The fixed foot under a robot's turning camera head. Datum: centre of its underside, z up; the front looks to -y, and left is +x.

- Deck below: M6 threads at ±56, ±56; 4 mm pins at (58, 40) and (-58, -40). Between them lies a foam seal, 1 mm thick as fitted, with a steel ring at each bolt.
- Spindle: seats at z 43 with a 68 mm flange and a 46 mm pilot, 5 mm deep. Four M4 on a 58 mm circle, at 45° to the sides; one 4 mm pin at radius 29, to the rear. A 46 x 1.5 O-ring seals the pilot, and sealing washers under their heads seal the screws.
- A slip ring, 44 mm wide, hangs below it to z 8; leads go down.
- Turning above: a 66 mm seal cap down to z 54, and a rain skirt, 110 mm inside, down to z 52.
- Front: two M12 x 1.5 ports. Left: an M5 earth screw, with a sealing patch on its thread, as its hole goes through the wall.
- Load: an 11.4 kg head, centred near z 185, in a 10 g knock; 12 N·m of turning torque.
- IP55 inside; rain reaches the spindle's foot and must drain.
- 300 a year.

Rain decides the section. A round neck, 88 mm wide, rises to z 62, 10 mm above the skirt's edge, so water has to climb to get in. What does gets into a 74 mm well round the spindle and leaves by three 6 mm holes at the well's floor, to both sides and the rear.

The hollow shape would waste a block, and 300 a year do not pay for a die. I sand-cast it in A356 with 1.5° of draft. The side walls are about 6 mm thick, the neck 7, the hollowed corners 10, and the roof round the neck, where the drains run, 13. Only foot, bolt seats, both faces of the spindle seat, ports and earth point are milled. The seat is 8 mm thick. Sharp inner corners could tear as the metal cools, so there are 2 mm radii where the neck meets the roof and the body meets the flange. They end 0.3 mm short of the milled bolt seats.

The knock gives 1.12 kN × 0.185 m = 207 N·m. Over bolts 112 mm apart that is about 0.9 kN on each of two M6. The flange is 140 mm square and 8 mm thick. The body's corners are hollowed to 21 mm radius, so that a key reaches the bolts.

The part in build123d (millimetres):

```python
"""Pan base."""

from math import cos, radians, sin, tan
from build123d import *

CLEAR = {3: 3.4, 4: 4.5, 5: 5.5, 6: 6.6, 8: 9, 10: 11}
CORD_SEAT_W = 2
CORD_SEAT_H = 1.2
PRESS = 0.01  # the hole of a pressed dowel is twice this under the dowel's size
DOWEL_D = 4
DOWEL_ROOM = 8
DOWEL_SLIP_D = 4.05


def ring_of(d, count, start=0):
    return [(d / 2 * cos(radians(start + 360 * k / count)), d / 2 * sin(radians(start + 360 * k / count))) for k in range(count)]


def grid(x, y, centre=(0, 0)):
    """Four places, x and y to each side of the centre."""
    return [(centre[0] + i * x, centre[1] + j * y) for i in (-1, 1) for j in (-1, 1)]


DRAIN_D = 6
BASE_W, BASE_BODY_W, BASE_FLANGE_T, BASE_H, BASE_SCALLOP_R, BASE_BOLTS = 70, 67, 8, 48, 21, grid(56, 56)
BASE_NECK_D, BASE_NECK_H, BASE_WELL_D, BASE_SEAT_H, BASE_ROOF_H, BASE_SPOT_D = 88, 62, 74, 43, 35, 12
BASE_PORTS, BASE_PORT_SPOT, BASE_PORT_FACE = [(-16, 27), (12, 20)], 20, 66
EARTH_AT, EARTH_SPOT = (-26, 18), 12  # the head's earth screw, on the left side
BASE_DOWELS = [(58, 40), (-58, -40)]
WELL_DRAINS, WELL_DRAIN_Z, WELL_DRAIN_R, DRAIN_POINT = (90, 180, 270), BASE_SEAT_H - 1, 35, 1.8  # from the well's floor out to both sides and the rear, 9 under the turning seal cap
CAST_WALL, DRAFT = 5, 1.5  # the upright faces of the castings lean for the sand
SPINDLE_FLANGE_D = 68
SPINDLE_PILOT_D = 46
SPINDLE_SCREWS = ring_of(58, 4, 45)
SPINDLE_DOWEL_R = 29
SPINDLE_DOWEL_L = 8
CUT = Mode.SUBTRACT
LOW = (Align.CENTER, Align.CENTER, Align.MIN)


def bosses(d, zs, at=((0, 0),), on=Plane.XY, mode=Mode.ADD):
    with Locations(*[Location(on) * Pos(x, y, min(zs)) for x, y in at]):
        Cylinder(d / 2, abs(zs[1] - zs[0]), align=LOW, mode=mode)


def holes(d, zs, at=((0, 0),), on=Plane.XY):
    bosses(d, zs, at, on, CUT)


def cones(d, zs, at=((0, 0),), draft=DRAFT, mode=Mode.ADD):
    """Drafted bosses or pockets of a casting: d across at zs[0], narrowing toward zs[1]."""
    h = abs(zs[1] - zs[0])
    with Locations(*[Location((x, y, zs[0]), (0 if zs[1] > zs[0] else 180, 0, 0)) for x, y in at]):
        Cone(d / 2, d / 2 - h * tan(radians(draft)), h, align=LOW, mode=mode)


def chamfered(points):
    """A closed outline; a third number on a point is the chamfer of that corner."""
    out = []
    for before, p, after in zip(points[-1:] + points[:-1], points, points[1:] + points[:1]):
        here = Vector(*p[:2])
        out += [here + (Vector(*q[:2]) - here).normalized() * p[2] for q in (before, after)] if len(p) > 2 else [here]
    return [(v.X, v.Y) for v in out]


def outline(points, r=0):
    with BuildSketch() as s:
        with BuildLine():
            Polyline(*chamfered(points), close=True)
        make_face()
        if r:
            fillet(s.vertices(), r)
    return s.sketch


def rounded(w, h, r):
    with BuildSketch() as s:
        RectangleRounded(w, h, r)
    return s.sketch


def cord_seat(d, on):
    """Room for an O-ring in the mouth of a bore that goes down from the plane."""
    holes(d + 2 * CORD_SEAT_W, (-CORD_SEAT_H, 0), on=on)


def facing(origin, x_dir, z_dir):
    return Plane(origin, x_dir, z_dir)


def level_plane(x, y, z, heading):
    """An upright plane that looks toward a heading (0 is -y, 90 is +x), with y up."""
    return facing((x, y, z), (cos(radians(heading)), sin(radians(heading)), 0), (sin(radians(heading)), -cos(radians(heading)), 0))


SLOPE = tan(radians(DRAFT))


def scalloped(w, r):
    """The pan base's body: a square with its corners hollowed for the bolts."""
    with BuildSketch() as s:
        Rectangle(2 * w, 2 * w)
        with Locations(*grid(BASE_BODY_W - 2, BASE_BODY_W - 2)):
            Circle(r, mode=CUT)
        fillet(s.vertices(), 3)
    return s.sketch


def pan_base_casting(stock=0):
    rise = (BASE_H - BASE_FLANGE_T) * SLOPE
    with BuildPart() as p:
        loft([Plane.XY.offset(z) * rounded(2 * (BASE_W - z * SLOPE), 2 * (BASE_W - z * SLOPE), 10 - z * SLOPE) for z in (-stock, BASE_FLANGE_T)], ruled=True)
        loft([Plane.XY.offset(z) * scalloped(BASE_BODY_W - d, BASE_SCALLOP_R + d) for z, d in ((BASE_FLANGE_T, 0), (BASE_H, rise))], ruled=True)
        cones(BASE_NECK_D, (BASE_H, BASE_NECK_H))
        fillet([e for f in p.faces() for w in f.inner_wires() for e in w.edges()], 2)  # round the feet of body and neck, where sharp corners could tear as the metal cools
        cones(BASE_WELL_D, (BASE_NECK_H, BASE_SEAT_H + stock), mode=CUT)
        room = lambda z: BASE_BODY_W - CAST_WALL - 1 - z * SLOPE
        loft([Plane.XY.offset(z) * outline([(x, y, 36) for x, y in ((-room(z), -room(z)), (room(z), -room(z)), (room(z), room(z)), (-room(z), room(z)))], 8)
              for z in (-stock, BASE_ROOF_H)], ruled=True, mode=CUT)
        fillet([e for e in p.edges() if abs(e.center().Z - BASE_ROOF_H) < 0.01], 3)
        if stock:
            cones(SPINDLE_FLANGE_D + 1, (BASE_ROOF_H, BASE_ROOF_H - stock), draft=10)
    return p.part


def base_front():
    return facing((0, -BASE_PORT_FACE, 0), (1, 0, 0), (0, -1, 0))


def base_left():
    return level_plane(BASE_PORT_FACE, 0, 0, 90)


def well_drains():
    return [level_plane(0, 0, WELL_DRAIN_Z, heading).offset(BASE_BODY_W) for heading in WELL_DRAINS]


with BuildPart() as p:
    add(pan_base_casting())
    holes(SPINDLE_PILOT_D, (BASE_ROOF_H, BASE_SEAT_H))
    cord_seat(SPINDLE_PILOT_D, Plane.XY.offset(BASE_SEAT_H))
    holes(CLEAR[4], (BASE_ROOF_H, BASE_SEAT_H), SPINDLE_SCREWS)
    holes(DOWEL_D - 2 * PRESS, (BASE_SEAT_H - SPINDLE_DOWEL_L / 2, BASE_SEAT_H), [(0, SPINDLE_DOWEL_R)])
    holes(DOWEL_SLIP_D, (0, DOWEL_ROOM), BASE_DOWELS)
    holes(CLEAR[6], (0, BASE_FLANGE_T), BASE_BOLTS)
    holes(BASE_SPOT_D, (BASE_FLANGE_T - 1, BASE_FLANGE_T), BASE_BOLTS)
    holes(BASE_PORT_SPOT, (0, 3), BASE_PORTS, base_front())
    holes(12, (-10, 0), BASE_PORTS, base_front())  # M12 x 1.5
    holes(EARTH_SPOT, (0, 3), [EARTH_AT], base_left())
    holes(5, (-14, 0), [EARTH_AT], base_left())
    for side in well_drains():
        holes(DRAIN_D, (WELL_DRAIN_R - BASE_BODY_W, 0), on=side)
        with Locations(side.offset(WELL_DRAIN_R - BASE_BODY_W - DRAIN_POINT)):
            Cone(0, DRAIN_D / 2, DRAIN_POINT, align=LOW, mode=CUT)

result = p.part
```
